- Carries a machine tool's double tool-change arm: lowers it by 80 mm and turns it through 221° in all.
- Datum: z = 0 on the raised arm's upper face, upward positive, in mm.
- Arm: bore 20, six M6 screws from below on a 42 circle. Their threads are in an index plate, bored 30, whose underside lies at z = 14.
- Fixed bushes: bore 30 from z = 35.6 to 105.6, and bore 20 from 379.6 to 409.6. A rod seal for 30 sits under the lower one, and a wiper under the seal. The shaft goes in from below.
- Rack, fixed in height: module 1.5, 20°, z = 250.6 to 280.6, pitch line 13.5 from the axis.
- Two lift collars, bore 30, centred at z = 197.6 and 225.6, each with a 5 mm cross pin.
- The cam's 80 N m peak gives 80 / 2.36 = 34 N m at mid-turn.
- Oil inside, coolant outside. 400 a year.

The shaft must slide, turn and seal on one surface, and stay in mesh over the whole drop.

- **Pinion in the shaft:** 18 teeth of module 1.5 have a tip diameter of (18 + 2) x 1.5 = 30 mm, the journal's own size. So the teeth are cut into the shaft and pass through the lower bush.
- **Length:** the teeth run for 114 mm: 30 of rack, 80 of drop and 2 spare at each end. The upper journal still has 22 mm in its bush when the arm is down.
- **Hobbing:** a groove 23 mm across, just under the 23.25 mm root, lets the hob run out below. The 20 mm journal leaves it free above.
- **Strength:** at the groove, 16 x 34,000 / (π x 23³) = 14 MPa in torsion. The teeth bear more: 34,000 / 13.5 = 2,519 N bends one with 2,519 / (30 x 1.5 x 0.31) = 181 MPa. The rack's whole push, 2,519 / cos 20° = 2,681 N, also bends the shaft, most where the upper journal meets the teeth while the arm is down. If the shaft rests on the near ends of its bushes, the upper one takes 2,681 x 160 / 274 = 1,565 N, 97 mm above that corner: 32 x 1,565 x 97 / (π x 20³) = 193 MPa. Sharp corners would start cracks, so this one and those of the groove have 1 mm radii. Toward the ends of a turn the cam's leverage grows, and a jam there can bring several times this torque. Beyond four times, at about 720 MPa in the teeth and 770 MPa in the journal, both are at risk, so the cam's drive must stop as soon as it lags.
- **Flange:** 56 mm across and 14 thick, with a 20 mm spigot that centres the arm.
- **Seal:** sharp edges on the teeth, the groove and the pin holes would cut the seal's lip on the way in. So the teeth's upper ends and the shoulder under the groove have 1 mm chamfers, and the holes are countersunk by 0.5 mm and polished at the edge. The upper chamfer takes 1 of the teeth's 2 spare millimetres there. The gaps between the teeth could still nick the lip, so the seal never rides on them: after the index plate, wiper and seal are slid over a thin sleeve onto the lower journal, and pressed into their seats once the shaft is in. Lowered by its 80 mm, the shaft leaves room under them for a split tube that pushes them home.

It is turned, hobbed and nitrided, which hardens the flanks with little distortion. Then both journals are ground.

The model, in CadQuery:

```python
"""Arm shaft. Its pinion is long enough to stay in the rack while the arm drops.

The program's z = 0 lies 93.6 above the brief's datum, the raised arm's upper face.
"""

import math
import cadquery as cq

Z_TRAVEL = 394
TABLE_TOP = 770
NOSE_GAP = 152  # least distance from nose to table
NOSE_Z = TABLE_TOP + NOSE_GAP + Z_TRAVEL
CLEARANCE = {6: 6.6}
SIDES = (-1, 1)


def polar(r, angle):
    return r * math.cos(math.radians(angle)), r * math.sin(math.radians(angle))


GROOVE_Z = -13.6
ARM_DROP, ARM_SHAFT = 80, 30
ARM_Z = NOSE_Z + GROOVE_Z
ARM_TOP = 4
CAM_BOX_Z = 1400
BOX_CEILING = 286
ARM_FLANGE_R = 28
ARM_FLANGE_TOP = ARM_TOP + 14
CAM_Z = 172
LEVER_ROLLER = 16
GROOVE_PLAY = 0.04
MODULE = 1.5
PINION_TEETH = 18
RACK_W = 30
PINION_R = MODULE * PINION_TEETH / 2
LEVER_Z = 78
COLLAR_T = 12
COLLAR_ZS = [LEVER_Z + (ARM_DROP + s * (LEVER_ROLLER + GROOVE_PLAY + COLLAR_T)) / 2 for s in SIDES]


def tooth_space(z0, z1):
    """One involute gap of the pinion, on +x."""
    base, pressure = PINION_R * math.cos(math.radians(20)), math.radians(20)

    def flank(r, s):
        roll = math.acos(min(base / r, 1))
        return polar(r, s * math.degrees(math.pi / 2 / PINION_TEETH + math.tan(roll) - roll - math.tan(pressure) + pressure))

    a, b = ([flank(base + k * 0.5, s) for k in range(7)] for s in SIDES)
    roots = [flank(PINION_R - 1.25 * MODULE, s) for s in SIDES]
    return (
        cq.Workplane("XY", origin=(0, 0, z0))
        .moveTo(*roots[0])
        .lineTo(*a[0])
        .spline(a[1:], includeCurrent=True)
        .lineTo(*b[-1])
        .spline(b[-2::-1], includeCurrent=True)
        .lineTo(*roots[1])
        .close()
        .extrude(z1 - z0)
    )


ARM_FOOT = ARM_Z - CAM_BOX_Z
PINION_FROM = CAM_Z - RACK_W / 2 - 2
PINION_TO = CAM_Z + ARM_DROP + RACK_W / 2 + 2
ARM_SHAFT_TOP = BOX_CEILING + ARM_DROP + 22

LEAD_IN, CORNER_R = 1, 1  # chamfers that spare seal and bush on the way in; radii against cracks

r, flange, back = ARM_SHAFT / 2 - 0.02, ARM_FOOT + ARM_TOP, ARM_FOOT + ARM_FLANGE_TOP

shaft = (
    cq.Workplane("XZ")
    .polyline([
        (0, ARM_FOOT), (9.5, ARM_FOOT), (9.98, ARM_FOOT + 0.5), (9.98, flange),
        (ARM_FLANGE_R, flange), (ARM_FLANGE_R, back - 1), (ARM_FLANGE_R - 1, back),
        (r - 0.4, back), (r - 0.4, back + 3), (r, back + 3),
        # the hob runs out here
        (r, PINION_FROM - 15 - LEAD_IN), (r - LEAD_IN, PINION_FROM - 15), (11.5, PINION_FROM - 15), (11.5, PINION_FROM), (r, PINION_FROM),
        (r, PINION_TO - LEAD_IN), (r - LEAD_IN, PINION_TO), (9.98, PINION_TO), (9.98, ARM_SHAFT_TOP - 1), (9, ARM_SHAFT_TOP), (0, ARM_SHAFT_TOP),
    ])
    .close()
    .revolve(360, (0, 0), (0, 1))
)

# radius and z of the inside corners at the groove's ends and over the teeth
corners = [(11.5, PINION_FROM - 15), (11.5, PINION_FROM), (9.98, PINION_TO)]
shaft = shaft.newObject([
    edge for edge in shaft.edges("%CIRCLE").vals()
    if any(math.dist((edge.radius(), edge.Center().z), corner) < 0.01 for corner in corners)
]).fillet(CORNER_R)

tooth_spaces = (
    cq.Workplane("XY")
    .polarArray(0, 0, 360, PINION_TEETH)
    .eachpoint(tooth_space(PINION_FROM - CORNER_R, PINION_TO).val())  # out through the groove's radius
)
collar_pins = (
    cq.Workplane("YZ")
    .pushPoints([(0, z) for z in COLLAR_ZS])
    .circle(5 / 2)
    .extrude(ARM_SHAFT, both=True)
)
# countersinks of 0.5 at the pin holes' mouths
pin_mouths = cq.Workplane("XY").newObject([
    cq.Solid.makeCone(2, 4, 2, cq.Vector(s * (r - 1), 0, z), cq.Vector(s, 0, 0))
    for s in SIDES for z in COLLAR_ZS
])
arm_screws = (
    cq.Workplane("XY", origin=(0, 0, flange))
    .polarArray(42 / 2, 0, 360, 6)
    .circle(CLEARANCE[6] / 2)
    .extrude(back - flange)
)

result = shaft.cut(tooth_spaces).cut(collar_pins).cut(pin_mouths).cut(arm_screws)
```
